A swivelling front wheel on the left of a robot mower needs its fork. Datum: on the ground under the swivel axis; x outward, y toward the tail, z up.

The stem turns in two bearings of 8 mm bore, at z = 92 to 99 and 116 to 123, and must be free to drop 8 mm when the nose is lifted. A magnet with an M4 x 7 stud on its top end stops the drop. A 5 mm collar, welded on under the lower bearing, takes the thrust. The wheel is 70 mm in diameter and 35 wide, centred at x = 0, y = 15, z = 35. Its bearings, also of 8 mm bore, reach from x = -11 to 7, with another such collar inboard and an M8 lock nut, 9.2 mm high, outboard. All that swivels must stay within 55 mm of the axis.

Load: 130 N up or rearward at the wheel. It will also meet kerbs at 0.39 m/s with 13 kg behind it. Wet grass; 10,000 a year.

Stem and axle both run in 8 mm bores, so one bent rod can be stem, leg and axle. Stainless 304 rod of 7.94 mm slides into the bearings as drawn and needs no coating in wet grass.

The stem ends at z = 131, 8 mm above the upper bearing, which sets the drop. Its end is tapped M4, 10 mm deep. It stays straight down to z = 87 to leave room for the collar. The rod then cranks over the tyre to a single leg at x = -28, about 6.5 mm clear of the tyre's side, runs back 15 mm and turns through the wheel. All bends have a 12 mm radius. The axle ends at x = 17, inside the tyre's width, with 12 mm of M8 thread for the nut.

With 130 N upward, the top of the leg is 28 mm to the side of the load and 15 mm ahead of it, 32 mm in all, and sees at most 130 x 32 / 49 = 85 MPa. Rearward, the stem at the lower bearing sees 130 x 57 / 49 = 151 MPa, under the 205 MPa proof stress. A rigid kerb at full speed is too much for the fork in a fixed mount. The mower brings 13 x 0.39² / 2 = 1 J, but the stem yields at 205 x 49 / 57 = 176 N, when the wheel has given less than 1 mm and the rod has taken up less than 176 x 1 / 2 = 88 N mm, or 0.09 J. So the designer of the front beam, which holds the stem's bearings, is asked to hinge their mount at the middle of the upper one, 84.5 mm above the wheel's centre. The wheel can then swing back 18 mm against a spring that starts to give at 130 N rearward at the wheel, so that it stands firm under the load above, and ends at 160 N. The spring takes up 145 x 18 = 2610 N mm, or 2.6 J. The driven wheels push on with about 60 N, which adds 60 x 18 = 1080 N mm to the mower's 1 J. The nose sinks 5 mm, which adds 64 x 5 = 320 N mm with half the mower's weight on this wheel. That makes 2.4 J in all.

At the end of the swing the wheel's centre is 79 mm below the hinge and 33 mm behind it. With 130 N upward as well, the spring is fully pressed by (160 x 84.5 - 130 x 33) / 79 = 117 N rearward, and the stem at the lower bearing sees (117 x 52 + 130 x 27) / 49 = 196 MPa, still under the proof stress. The 55 mm round the axis must be kept free 18 mm further back too, which leaves over 3 mm to the blade guard. The fork keeps its shape in this mount. Without the mount a kerb at full speed bends it, and with the mount the kerb still has to be tested.

The part in CadQuery (millimetres):

```python
"""Left fork."""

import math
import cadquery as cq

CASTER_R = 35
LEAD_IN = 0.5
TRAIL, ROD_D, BEND_R, CRANK_Z, CRANK_ANGLE, LEG_X, AXLE_END = 15, 7.938, 12, 80, 60, 28, 17
STEM_BEARINGS = (92, 116)
STEM_THREAD = 10
DROP = 8
STEM_TOP = STEM_BEARINGS[1] + 7 + DROP


def rise(run, degrees):
    return run * math.tan(math.radians(degrees))


def turned(profile):
    """Revolves a half section (r, z) about z."""
    return cq.Workplane("XZ").polyline(profile).close().revolve(360, (0, 0), (0, 1))


def fork_path(side):
    """Down the stem, over the tyre to its inner side, back by the trail and through the wheel."""
    leg = -side * LEG_X
    return [(0, 0, STEM_TOP), (0, 0, CRANK_Z), (leg, 0, CRANK_Z - rise(LEG_X, 90 - CRANK_ANGLE)), (leg, TRAIL, CASTER_R), (side * AXLE_END, TRAIL, CASTER_R)]


path = cq.Wire.makePolygon([cq.Vector(*p) for p in fork_path(1)]).fillet(BEND_R)

fork = (
    cq.Workplane("XY", origin=(0, 0, STEM_TOP))
    .circle(ROD_D / 2)
    .sweep(cq.Workplane(obj=path))
    .faces("%PLANE")
    .edges()
    .chamfer(LEAD_IN)
)
fork = fork.cut(turned([(0, STEM_TOP), (2, STEM_TOP), (2, STEM_TOP - STEM_THREAD), (1.65, STEM_TOP - STEM_THREAD), (1.65, STEM_TOP - STEM_THREAD - 2), (0, STEM_TOP - STEM_THREAD - 3)]))

result = fork
```
